Guests take drinks and small dishes from this tray while a robot holds it out to them. Staff lift it off after each shift and wash it by hand.

- It lies loose on a flat metal cradle, 170 mm deep, with two openings of 100 x 70 mm. Four upright lips, each 60 mm wide and one at the middle of each side, keep it from sliding. Their inner faces are 339 mm apart across the robot and 239 mm apart front to back, and they stand 13 mm above the surface on which the tray rests.
- It must drop in and lift out without catching, yet hardly shift when the robot brakes.
- Payload: 10 kg, spread over the floor.
- The flat floor inside is at least 250 x 180 mm.
- A spilled glass should stay in the tray.
- No sharp edges or dirt traps.
- 150 a year, plus spares through dealers.

A shallow open dish of even thickness is what vacuum forming does best, so the tray is 2.5 mm ABS, formed upside down over a raised tool and trimmed at the rim. The cradle carries the weight from below, so the sheet has to bridge only the openings and overhang the cradle's front and back edges.

The rim is trimmed to 345 x 245 mm and stands 20 mm high, enough to hold a spilled glass. The sides flare by 30 degrees, which releases the tray from the tool, guides it down between the lips and lets spares stack.

The flare also sets the fit. At the top of the lips, 13 mm up, the tray is 337 x 237 mm outside, so it has 1 mm of play on each side.

Inside, about 312 x 212 mm of the floor is flat. The bottom edge is rounded to 8 mm outside, and the corners have a 30 mm radius at the rim, so a cloth reaches everywhere.

Trimming alone would miss the brief, because the flare makes the rim's outer edge a sharp 60 degree corner where hands lift the tray. Both edges of the rim are therefore rounded to 1 mm after trimming. This takes 0.7 mm off the outside all round, and leaves the rim 343.5 x 243.5 mm.

The part in FreeCAD (millimetres):

```python
"""Tray."""

import math

import FreeCAD as App
import Part
from FreeCAD import Vector

TRAY = (345, 245, 20)
TRAY_R = 30
TRAY_FLARE = 30
TRAY_WALL = 2.5
TRAY_EDGE = 1  # rounding of both edges of the rim, after trimming


def rounded_rectangle(length, width, radius, z):
    x, y = length / 2 - radius, width / 2 - radius
    centres = [(x, y), (-x, y), (-x, -y), (x, -y)]
    arcs = [
        Part.makeCircle(radius, Vector(cx, cy, z), Vector(0, 0, 1), 90 * i, 90 * (i + 1))
        for i, (cx, cy) in enumerate(centres)
    ]
    edges = []
    for i, arc in enumerate(arcs):
        following = arcs[(i + 1) % 4]
        start = arc.valueAt(arc.LastParameter)
        end = following.valueAt(following.FirstParameter)
        edges += [arc, Part.makeLine(start, end)]
    return Part.Wire(edges)


def edges_at(shape, z):
    return [e for e in shape.Edges if abs(e.CenterOfMass.z - z) < 1e-3]


def tray_body(wall=0.0, past=0):
    flare = math.tan(math.radians(TRAY_FLARE))
    sections = []
    for z in (wall, TRAY[2] + past):
        back = (TRAY[2] - z) * flare + wall * math.hypot(1, flare)
        sections.append(
            rounded_rectangle(TRAY[0] - 2 * back, TRAY[1] - 2 * back, TRAY_R - back, z)
        )
    body = Part.makeLoft(sections, True, True)
    return body.makeFillet(8 - wall, edges_at(body, wall))


tray = tray_body().cut(tray_body(TRAY_WALL, 1))
tray = tray.makeFillet(TRAY_EDGE, edges_at(tray, TRAY[2]))

result = tray
Part.show(result)
```
